This shell, 3,000 a year, joins two 23 x 12 mm covers 14.5 mm apart in a splash-proof servo. With x from mid-length and z up from the upper joint, it takes a 10 mm motor at x -5.25 (face z -2.2, 2.91 mm pinion up to 0.15); a 1.4 mm pin at -0.15 from z -1.9, with an 8.37 mm wheel from -0.65; a 1 mm pin at -5.55 from 0.9, whose gear, 5.2 mm hollow below, rests at 2.25; and at 6 a 3 x 7 x 2 bearing from -3.55 over an 8 mm square sensor at -4.3. The top cover's rebate is 22 x 10.9 x 1.05 mm, the bottom's lip 21.2 x 10.1 mm and 1 mm high, with a locating foot 21.96 x 10.86 mm and 0.35 mm high, both for 0.5 mm cord; M1.4 screws pass at (±10.3, ±4.8), and the output's arm, 4.1 mm long, 1.6 mm wide and above z -0.4, must stop at ±95 degrees from +x under 0.61 N m.

The motor's heat and the shaft positions both want metal, so I mill it from 6061-T6: outside and pockets from below, then the gear deck from above.

The motor's bore is 10.03 mm, a bonding fit. Above it a 4.5 mm turret bridges the pinion and carries the outer pin, 0.35 mm clear inside the gear's hollow. Its flat stands 4.35 mm from the centre pin, so the 8.37 mm wheel drops past. The centre pin's hole is 0.01 mm tight, and a 0.1 mm boss lifts the wheel off the deck.

The bearing sits in a tight seat below a wider way in, with 0.75 mm of metal between it and the sensor. Two lugs on the deck meet the arm flat on flat.

The upper lip has a close foot that locates the cover, and above it a step that leaves 0.4 mm for the cord. The lower rebate does the same for the other joint. Five outside grooves, cut after anodising, add cooling area and open the screw holes, which lie outside the seals.

The part in CadQuery (millimetres):

```python
"""Middle case. Here z counts from the servo's underside, so the upper joint, the brief's zero, lies at z = 18.8."""

import cadquery as cq
from math import cos, radians, sin, sqrt

LENGTH, WIDTH, CORNER_R = 23, 12, 0.9
EDGE = 0.1  # edge break
Z_LOW_SEAM = 4.3
Z_TOP_SEAM = 18.8
OUTPUT_X = 6
GROOVES, GROOVE_W, GROOVE_PITCH, Z_GROOVE = 5, 1.2, 2.3, 6.8
GROOVE_SIDE_DEPTH, GROOVE_END_DEPTH, GROOVE_R = 0.4, 0.6, 3
SCREW_INSET = 1.2
SCREW_HOLE_D = 1.55
SCREW_GRID = (LENGTH - 2 * SCREW_INSET, WIDTH - 2 * SCREW_INSET)
REBATE_L, REBATE_W, REBATE_CUT, REBATE_R, REBATE_DEPTH = 22, 10.9, 3, 2.6, 1.05
FOOT_PLAY, FOOT_H = 0.02, 0.35
LIP_INSET, LIP_H, TRAY_INSET = 0.4, 1, 0.95
LEAD_IN = 0.15
MODULE = 0.3
# Teeth of each gear
MOTOR_PINION, FIRST_WHEEL = 7, 27
CROWN_PINION, THIRD_WHEEL = 8, 28
LAST_PINION, OUTPUT_WHEEL = 10, 31


def centres(pinion, wheel):
    return MODULE * (pinion + wheel) / 2


CENTRE_X = OUTPUT_X - centres(LAST_PINION, OUTPUT_WHEEL)
OUTER_X = CENTRE_X - centres(CROWN_PINION, THIRD_WHEEL)
MOTOR_X = CENTRE_X - centres(MOTOR_PINION, FIRST_WHEEL)
# Pins: x, diameter, length
CENTRE_PIN, OUTER_PIN = (CENTRE_X, 1.4, 9.2), (OUTER_X, 1, 6.4)  # at stall the centre one takes 190 N, and bears on its seats with 55 MPa
PIN_GRIP, PIN_PLAY = 0.01, 0.005  # the centre pin is pressed into the deck; the three other seats are push fits
END_PLAY = 0.1
Z_DECK = 18.05
Z_TURRET = 21.05
Z_PIN_TOP = 26.2
THRUST_D, THRUST_H = 2.6, 0.1  # boss on the deck, on which the first gear runs
TURRET_D, TURRET_FLAT = 4.5, 1.05  # the first wheel drops past the flat on to its pin
PINION_ROOM_D, Z_PINION_ROOM = 3.1, 19.35
LOWER_OUTSIDE, LOWER_WIDTH = 7, 2
LOWER_SEAT_D = LOWER_OUTSIDE - 0.01
LOWER_WAY_D = LOWER_OUTSIDE + EDGE
Z_LOWER = 15.25
TRAVEL, OVERRUN = 90, 5  # each way, as far as it can be programmed (900 to 2100 us gives 60), and from there to the lugs
DOG_W = 1.6
DOG_ROOM_D, DECK_R = 8.45, 0.55
LUG_Y, LUG_INNER_X, LUG_OUTER_X = 3.45, 3.2, 2
Z_MOTOR = 16.6
MOTOR_BORE = 10.03
POT_W = 8
POT_R = 2.2
Z_POT = 14.5
POT_PLAY = 0.1
POT_PILOT_D = 5
ROOM_X, ROOM_L, ROOM_W, ROOM_R, Z_ROOM = 5.3, 9.8, 9.8, 3.2, 13.2


def level(z, x=0):
    return cq.Workplane("XY", origin=(x, 0, z))


def clipped_corners(length, width, cut):
    x, y = length / 2, width / 2
    return [(x, y - cut), (x - cut, y), (cut - x, y), (-x, y - cut), (-x, cut - y), (cut - x, -y), (x - cut, -y), (x, cut - y)]


def joint_outline(inset=0):
    """The rebate of a case joint, which passes inside the four screws, or a line inset from it."""
    points = clipped_corners(REBATE_L - 2 * inset, REBATE_W - 2 * inset, REBATE_CUT - inset * (2 - sqrt(2)))
    return cq.Sketch().polygon([*points, points[0]]).vertices().fillet(REBATE_R - inset)


def rounded_rect(length, width, r):
    return cq.Sketch().rect(length, width).vertices().fillet(r)


def deck_tray():
    """The tray in which the fast gears lie: widened for the dog's sweep, and with a lug on each side that ends it."""
    stop = radians(TRAVEL + OVERRUN)
    face = [(OUTPUT_X + (y * cos(stop) - DOG_W / 2) / sin(stop), y) for y in (LUG_Y, WIDTH / 2)]
    wall_y = REBATE_W / 2 - TRAY_INSET
    height = Z_TOP_SEAM + LIP_H - Z_DECK
    lug = (
        level(Z_DECK)
        .polyline([*face, (LUG_OUTER_X, WIDTH / 2), (LUG_OUTER_X, wall_y), (LUG_INNER_X, LUG_Y)])
        .close()
        .extrude(height)
    )
    return (
        level(Z_DECK)
        .placeSketch(joint_outline(TRAY_INSET))
        .extrude(height)
        .union(level(Z_DECK, OUTPUT_X).circle(DOG_ROOM_D / 2).extrude(height))
        .cut(lug)
        .cut(lug.mirror("XZ"))
        .edges("|Z")
        .filter(lambda e: abs(abs(e.Center().y) - wall_y) < 0.001 and 0 < e.Center().x < OUTPUT_X)
        .fillet(DECK_R)
    )


def turret():
    r = TURRET_D / 2
    y = sqrt(r**2 - TURRET_FLAT**2)
    return (
        level(Z_DECK, OUTER_X)
        .moveTo(TURRET_FLAT, -y)
        .lineTo(TURRET_FLAT, y)
        .threePointArc((-r, 0), (TURRET_FLAT, -y))
        .close()
        .extrude(Z_TURRET - Z_DECK)
    )


def turned(x, profile):
    """A body turned about the upright axis at x, from points (radius, z)."""
    return cq.Workplane("XZ", origin=(x, 0, 0)).polyline(profile).close().revolve(360, (0, 0, 0), (0, 1, 0))


case = (
    level(Z_LOW_SEAM)
    .placeSketch(rounded_rect(LENGTH, WIDTH, CORNER_R))
    .extrude(Z_TOP_SEAM - Z_LOW_SEAM)
    .faces("<Z or >Z")
    .edges()
    .chamfer(EDGE)
)
groove_core = (
    level(Z_GROOVE)
    .placeSketch(rounded_rect(LENGTH - 2 * GROOVE_END_DEPTH, WIDTH - 2 * GROOVE_SIDE_DEPTH, GROOVE_R))
    .extrude(GROOVE_W)
)
groove = level(Z_GROOVE).rect(LENGTH + 1, WIDTH + 1).extrude(GROOVE_W).cut(groove_core)
for k in range(GROOVES):
    case = case.cut(groove.translate((0, 0, k * GROOVE_PITCH)))
case = case.cut(level(Z_LOW_SEAM).rarray(*SCREW_GRID, 2, 2).circle(SCREW_HOLE_D / 2).extrude(Z_TOP_SEAM - Z_LOW_SEAM))

# Lip round the gear deck with its stop lugs, the first gear's boss, and the turret that bridges the motor pinion
case = (
    case.union(level(Z_TOP_SEAM).placeSketch(joint_outline(FOOT_PLAY)).extrude(FOOT_H))
    .union(level(Z_TOP_SEAM).placeSketch(joint_outline(LIP_INSET)).extrude(LIP_H))
    .cut(deck_tray())
    .union(turret())
    .union(level(Z_DECK, CENTRE_X).circle(THRUST_D / 2).extrude(THRUST_H))
)
for (x, d, length), play in ((CENTRE_PIN, -PIN_GRIP), (OUTER_PIN, PIN_PLAY)):
    case = case.cut(level(Z_PIN_TOP - END_PLAY - length, x).circle((d + play) / 2).extrude(length))

# Lower bearing's seat, sunk under a wider way in, over the sensor's pilot hole
case = case.cut(
    turned(
        OUTPUT_X,
        [
            (0, Z_POT),
            (POT_PILOT_D / 2, Z_POT),
            (POT_PILOT_D / 2, Z_LOWER),
            (LOWER_SEAT_D / 2, Z_LOWER),
            (LOWER_SEAT_D / 2, Z_LOWER + LOWER_WIDTH),
            (LOWER_WAY_D / 2, Z_LOWER + LOWER_WIDTH + EDGE),
            (LOWER_WAY_D / 2, Z_DECK),
            (0, Z_DECK),
        ],
    )
)

# From below: rebate, motor bore, wire room and the sensor's pocket
case = (
    case.cut(level(Z_LOW_SEAM).placeSketch(joint_outline()).extrude(REBATE_DEPTH))
    .faces("<Z")
    .wires(cq.selectors.LengthNthSelector(-2))  # the rebate's mouth, next in length to the rim
    .edges()
    .chamfer(LEAD_IN)
)
z_rebate = Z_LOW_SEAM + REBATE_DEPTH
case = case.cut(
    turned(
        MOTOR_X,
        [
            (0, z_rebate),
            (MOTOR_BORE / 2 + EDGE, z_rebate),
            (MOTOR_BORE / 2, z_rebate + EDGE),
            (MOTOR_BORE / 2, Z_MOTOR),
            (PINION_ROOM_D / 2, Z_MOTOR),
            (PINION_ROOM_D / 2, Z_PINION_ROOM),
            (0, Z_PINION_ROOM),
        ],
    )
)
case = case.cut(
    level(Z_LOW_SEAM, ROOM_X).placeSketch(rounded_rect(ROOM_L, ROOM_W, ROOM_R)).extrude(Z_ROOM - Z_LOW_SEAM)
).cut(
    level(Z_ROOM, OUTPUT_X)
    .placeSketch(rounded_rect(POT_W + 2 * POT_PLAY, POT_W + 2 * POT_PLAY, POT_R))
    .extrude(Z_POT - Z_ROOM)
)

result = case
```
